This part carries torque from a servo to a robot's nodding head through a clutch, and nothing else may load the servo's shaft. Measured along the axis from the inner end of the servo's spline, which has 24 teeth, 5.87 mm over the tips, is 4 mm long and has an M3 thread in its end, the part passes through a fixed 15 mm bore that ends at 7.8 mm; beyond that it turns in a room 29.5 mm wide. At 13.5 mm two steel balls of 4.5 mm diameter, opposite each other, press inward with 24 N each from plungers whose faces stand 11.2 mm from the axis. They must hold the head in steps of 30° and slip at about 0.7 N m, many times over a rental life indoors; 2,000 are needed a year, and covers start at 25 mm.

Steel balls will click over this part for years, so its surface matters as much as its shape. I turn it from quenched and tempered steel 42CrMo4, and have it nitrided 0.3 mm deep to at least 600 HV and greased. Hard-anodised aluminium 6061-T6 would not last: a resting ball bears on each of its two flanks with 17 N, which makes 1.3 GPa at a contact with aluminium, while 6061-T6 begins to yield at about 0.44 GPa, so the metal would give way under the coating and the coating would crack. Steel is stiffer, so the same ball makes 2.1 GPa on it, and about 2.7 GPa when a slip begins and one flank takes the whole load; the nitrided surface begins to yield at about 3.1 GPa. One weak spot remains: a resting ball touches each flank only 0.1 mm from the notch's outer edge, and a slip takes it over that sharp edge, where the pressure exceeds 3.1 GPa. The edge will yield and wear round, and only an endurance test can show how long the clutch keeps its 0.7 N m. The horn weighs 29 g, against 10 g in aluminium.

A 14 mm stem clears the fixed bore by 0.5 mm all round. From 8.4 mm it widens to a 22 mm head, which leaves 0.6 mm to the end of the bore and 0.2 mm to the plungers' faces.

Twelve 90° notches give the 30° steps. They are milled from the outer end down to 10.8 mm, so the balls lie wholly within their length. Their roots are rounded by 1 mm.

The spline socket is broached to 5.90 mm, 0.03 mm over the shaft's diameter, and filled with stop-off paste before nitriding, which would swell its 0.25 mm high teeth and make them brittle right through. At 0.72 N m its teeth see about 11 MPa. One M3 screw, sunk in a 6.5 mm well, holds the horn on the shaft.

CAD program (FreeCAD, mm):

```python
"""Servo horn. It goes through the fixed bore onto the spline. Besides the servo's shaft and the screw, only the plungers' balls touch it."""

import math
import FreeCAD as App
import Part
from FreeCAD import Vector

CLEAR_M3 = 3.4
NOTCHES = 12  # of the clutch
SPLINE_TEETH, SPLINE_D, SPLINE_ROOT, SPLINE_LENGTH = 24, 5.9, 5.4, 4  # servo spline
HORN_D, HORN_STEM_D, HORN_STEM, HORN_LENGTH, HORN_SOCKET, HORN_SCREW_Z, HORN_WELL_D = 22, 14, 8.4, 16.5, 5.5, 8, 6.5
HORN_NOTCH_Z, HORN_NOTCH_R, HORN_NOTCH_ROOT = 10.8, 9.2, 1  # square notches: where they begin, the radius of their apex and their root's rounding


def sin(degrees):
    return math.sin(math.radians(degrees))


def cos(degrees):
    return math.cos(math.radians(degrees))


def polygon(points):
    return Part.Face(Part.makePolygon(points + points[:1]))


def round_of(count):
    return [k * 360 / count for k in range(count)]


def turned(corners):
    """Revolves a half section of (radius, z) about Z."""
    return polygon([Vector(x, 0, z) for x, z in corners]).revolve(Vector(0, 0, 0), Vector(0, 0, 1), 360)


def spline_corners():
    radii = (SPLINE_D / 2, SPLINE_ROOT / 2)
    return [Vector(radii[k % 2] * cos(k * 180 / SPLINE_TEETH), radii[k % 2] * sin(k * 180 / SPLINE_TEETH), 0) for k in range(2 * SPLINE_TEETH)]


r, stem, core, well = HORN_D / 2, HORN_STEM_D / 2, SPLINE_ROOT / 2, HORN_WELL_D / 2
notch = Part.makeBox(6, 6, HORN_LENGTH - HORN_NOTCH_Z)
notch = notch.makeFillet(HORN_NOTCH_ROOT, [e for e in notch.Edges if e.CenterOfMass.x < 0.01 and e.CenterOfMass.y < 0.01])
notch.rotate(Vector(0, 0, 0), Vector(0, 0, 1), -45)
notch.translate(Vector(HORN_NOTCH_R, 0, HORN_NOTCH_Z))

horn = turned([(core, 0), (stem - 0.8, 0), (stem, 0.8), (stem, HORN_STEM), (r, HORN_STEM), (r, HORN_LENGTH), (well, HORN_LENGTH), (well, HORN_SCREW_Z),
               (CLEAR_M3 / 2, HORN_SCREW_Z), (CLEAR_M3 / 2, HORN_SOCKET + 0.6), (core, HORN_SOCKET)])
horn = horn.cut(polygon(spline_corners()).extrude(Vector(0, 0, SPLINE_LENGTH + 0.3)))  # not nitrided
for angle in round_of(NOTCHES):
    horn = horn.cut(notch.rotated(Vector(0, 0, 0), Vector(0, 0, 1), angle))

result = horn
Part.show(result)
```
